Job: hinge a helicopter's landing leg to the end of a cross beam, and join that leg to the tie that runs to the next hinge.

Datum is the hinge pin's axis, 16 mm in diameter, with "down" along the leg's plane.
- Beam: 80 mm wide along the pin, 60 mm high, centred on the pin and ending 30 mm outboard of it. Over its bushes it measures 88 mm at the front hinge and 85 mm at the rear.
- Leg: 60 mm steel tube, arriving 84 mm below the pin at 42.5 degrees to the vertical.
- Tie: 60 mm steel tube parallel to the pin, 52 mm below it, ending 58 mm from the beam's middle.
- A fuel tank's floor lies 34 mm above the pin.

The leg's plane leans 11 degrees at rest and 23 degrees at most. A foot load of 10 kN, 525 mm beyond the hinge, puts 22 kN on the pin. Outdoors, at sea; 6 a year.

The part must straddle the beam and still offer solid metal to two tubes, so I mill it from S355 bar, which welds to both. It is 64 mm wide and 116 mm long.

The slot is 88.4 mm wide. That leaves 0.2 mm each side of the front bushes, which locate the leg frame, and lets the rear hinge float. The cheeks are 13.8 mm thick, and the pin bears on each with 11,000 / (16 x 13.8) = 50 MPa.

The top is round, with a 32 mm radius about the pin, so it keeps 2 mm from the tank at every angle. The slot's floor is 52 mm below the pin. At 23 degrees of lean the beam's lower edge comes to 39 mm, so it stays clear. Below the floor, 32 mm of solid metal takes the leg's weld. The slot's corners have an 8.5 mm radius for the cutter.

CAD program (OpenSCAD, mm):

```openscad
// Port leg fork.

$fn = 96;

LEG_BEAM_WIDE = 80;
FORK_DROP = 84;
FORK_WIDE = 64;
FORK_LONG = 116;

gap = LEG_BEAM_WIDE / 2 + 4.2;
eps = 0.01;


// A box between the given limits, with its upright corners rounded.
module block(xs, ys, zs, radius) {
    translate([xs[0], ys[0], zs[0]])
        linear_extrude(zs[1] - zs[0])
            offset(r = radius)
                offset(delta = -radius)
                    square([xs[1] - xs[0], ys[1] - ys[0]]);
}


difference() {
    rotate([90, 0, 0])
        linear_extrude(FORK_LONG, center = true) {
            circle(d = FORK_WIDE);
            translate([-FORK_WIDE / 2, -FORK_DROP])
                square([FORK_WIDE, FORK_DROP]);
        }

    rotate([90, 0, 90])
        block([-gap, gap], [-52, 60], [-40, 40], 8.5);

    rotate([90, 0, 0])
        cylinder(d = 16.2, h = FORK_LONG + 2 * eps, center = true);
}
```
